Hot exhaust from a 129 kW diesel leaves its silencer through an upright pipe of 70 mm outside diameter, and this part carries it on into the open air. It butts against that pipe and is held by a band clamp that covers its lowest 25 mm. About 126 mm above the joint it passes an 86 mm hole in a sloping cover, through which it must be fitted from above. The gas should leave toward the machine's right, rain must not fall in while the machine is parked, and nothing may stand more than 530 mm above the joint. Forty machines are built a year.

Rain and heat together call for stainless steel, here 304 tube of 70 × 3 mm, which matches the silencer's outlet for a butt joint. One bend makes the whole part.

The pipe rises straight for 114 mm. This gives the clamp its 25 mm and keeps the tube practically upright where it passes the cover, with 6 to 7 mm of air on the right and at the right rear, where the bend has just begun, and 7 to 9 mm elsewhere.

It then turns 58° to the right on a 105 mm centreline radius, 1.5 times the diameter, and runs on for 180 mm, of which the end cut leaves about 155 mm on the centreline. The end is cut upright, not square to the tube, so falling rain meets no upward opening. The mouth lies 181 mm to the side of the stem. The highest point is about 327 mm above the joint, well under the limit.

CAD program (OpenSCAD, mm):

```openscad
// Tailpipe.

$fn = 192;

TAILPIPE_D = 70;
TAILPIPE_T = 3;
TAILPIPE_BEND = [105, 58];
TAILPIPE_RISE = [1464, 1578];
TAILPIPE_END = 180;
eps = 0.01;

r = TAILPIPE_BEND[0];
turn = TAILPIPE_BEND[1];
stem = TAILPIPE_RISE[1] - TAILPIPE_RISE[0];

// The x of the upright cut that lets no rain in.
tailpipe_mouth = round(-r * (1 - cos(turn)) - TAILPIPE_END * sin(turn) + TAILPIPE_D / 2 * cos(turn) + 2);

// A solid rod along the pipe's path, longer by over at both ends.
module rod(d, over = 0) {
    translate([0, 0, -over])
        cylinder(d = d, h = stem + over + eps);
    translate([-r, 0, stem]) {
        rotate([90, 0, 0])
            rotate_extrude(angle = turn)
                translate([r, 0])
                    circle(d = d);
        rotate([0, -turn, 0])
            translate([r, 0, -eps])
                cylinder(d = d, h = TAILPIPE_END + over + eps);
    }
}

difference() {
    rod(TAILPIPE_D);
    rod(TAILPIPE_D - 2 * TAILPIPE_T, over = 1);
    translate([tailpipe_mouth - TAILPIPE_END, -TAILPIPE_D, 0])
        cube([TAILPIPE_END, 2 * TAILPIPE_D, 2 * TAILPIPE_END]);
}
```
